- Supports one end of a slide module's top cover; 400 needed a year.
- Positions are from the end plate's inner face, the middle of the width, and machine bed level.
- The cover's underside lies at height 70.5. Two M5 screws hold it, 8.5 mm from the plate at ±11. Their steel nuts are 10 across flats and 4 high, with a 7 mm pilot.
- The end plate is steel, 4 mm thick, with two notches 13.2 wide at ±11, open at the top from height 67.4. Its outer face must stay clear for a motor flange.
- A hand on the cover, at its worst place, puts 75 N down on this piece and a bending moment of 4.7 N m.
- M4 motor screws may stick through the plate at ±23.6, height 65.6.
- Below lies a round bearing housing, 38.1 across, centred at height 42.

A hand on the cover bends this piece like a short shelf. At the plate the moment is 4.7 N m plus 75 N x 8.5 mm, or 5.3 N m. Two tabs 13 mm wide in 3 mm sheet have a section modulus of 39 mm³, so they see 137 MPa, about 60% of the yield of S235.

The piece is laser-cut flat: 20 mm long and 38 wide. At that width its edges stop 2.6 mm short of the motor's screws, whose tops reach its underside. The tabs are 3.5 mm long, so they end 0.5 mm inside the plate's outer face, and the welds go behind it.

Two 7 mm holes take the pilots of weld nuts from below. The nuts hang to height 63.5, which is 2.4 mm above the bearing housing's top. The cover is then screwed down from above, with no loose nuts to hold.

The part in OpenSCAD (millimetres):

```openscad
// Bridge; z = 0 is its underside, at height 67.5 above the machine bed.

$fn = 96;

PLATE_T = 4;
SHEET_T = 3;
TAB_L = PLATE_T - 0.5;  // no tab stands proud under the motor's flange, even in thin plate
BRIDGE_TAB = 13;
BRIDGE_L = 20;  // between the motor's screws
BRIDGE_W = 38;
COVER_SCREW_X = 12.5;
COVER_SCREW_Y = 11;
WELD_NUT_HOLE = 7;
SIDES = [-1, 1];
BRIDGE_POINTS = [for (s = SIDES) [COVER_SCREW_X - PLATE_T, s * COVER_SCREW_Y]];

eps = 0.01;

module bridge() {
    linear_extrude(SHEET_T)
        difference() {
            union() {
                translate([0, -BRIDGE_W / 2])
                    square([BRIDGE_L, BRIDGE_W]);
                for (s = SIDES)
                    translate([-TAB_L, s * COVER_SCREW_Y - BRIDGE_TAB / 2])
                        square([TAB_L + eps, BRIDGE_TAB]);
            }
            for (p = BRIDGE_POINTS)
                translate(p)
                    circle(d = WELD_NUT_HOLE);
        }
}

bridge();
```
